Fifty-two of these side by side, with canvas glued to their backs as the hinge, make one sliding door, and a cabinet has two doors: 104,000 a year. Both ends run in grooves 7.2 mm wide and 9 mm deep, cut in boards 332 mm apart, along straights and round a half circle of 209 mm radius at the groove's centre. The door stands on the lower groove's floor, and the upper board may sag about 1.3 mm in time. Neighbours push each other edge to edge when the door opens. Each joint must bend backwards by about 5° for fitting, but no further, or the pushed door would buckle in its groove. The rooms are heated, at 35 to 60% humidity.

Wood hardly changes length along its grain, so an upright beech slat keeps its end clearance as humidity changes. It is crosscut from moulded strip: one section, with nothing to cut afterwards.

At 348 mm long it has 2 mm of clearance for the sagging board, and still reaches 7 mm into the upper groove. At 6 mm thick it has 1.2 mm of play.

The width is 22 mm. In the bend its back departs from the curve by 11²/(2 × 206) = 0.3 mm. A slat twice as wide would depart by 1.2 mm and use up nearly all the play.

The flanks lean 2.5° from the back, so two neighbours meet after bending back 5°. Beyond 3 mm of flank, each front edge has a bevel 1.5 mm wide and 3 mm deep. The face is lacquered and the back left bare for the glue.

CAD program (CadQuery, mm):

```python
"""Slat."""

import math
import cadquery as cq

HEIGHT = 579
BOARD = 18
UNDERSIDE = 211
FLOOR, CEILING = UNDERSIDE + BOARD, HEIGHT - BOARD
INSIDE = CEILING - FLOOR
TRACK_DEEP = 9
PITCH = 22
SLAT_T = 6
BEVEL_W, BEVEL_DEEP = 1.5, 3
FLANK_LEAN = 2.5  # degrees: the slats butt, and bend back just enough for the door to be fitted
END_PLAY = 2  # keeps the doors free under a loaded top
SLAT_L = INSIDE + 2 * TRACK_DEEP - END_PLAY


def bevelled(width, thickness, bevel_deep):
    """Section of a door stave, with its back on y = 0."""
    flank = thickness - bevel_deep
    x = width / 2 - flank * math.tan(math.radians(FLANK_LEAN))
    side = [(width / 2, 0), (x, flank), (x - BEVEL_W, thickness)]
    return side + [(-u, v) for u, v in reversed(side)]


SLAT_SECTION = bevelled(PITCH, SLAT_T, BEVEL_DEEP)

slat = (
    cq.Workplane("XY")
    .workplane(offset=-SLAT_L / 2)
    .polyline(SLAT_SECTION)
    .close()
    .extrude(SLAT_L)
)

result = slat
```
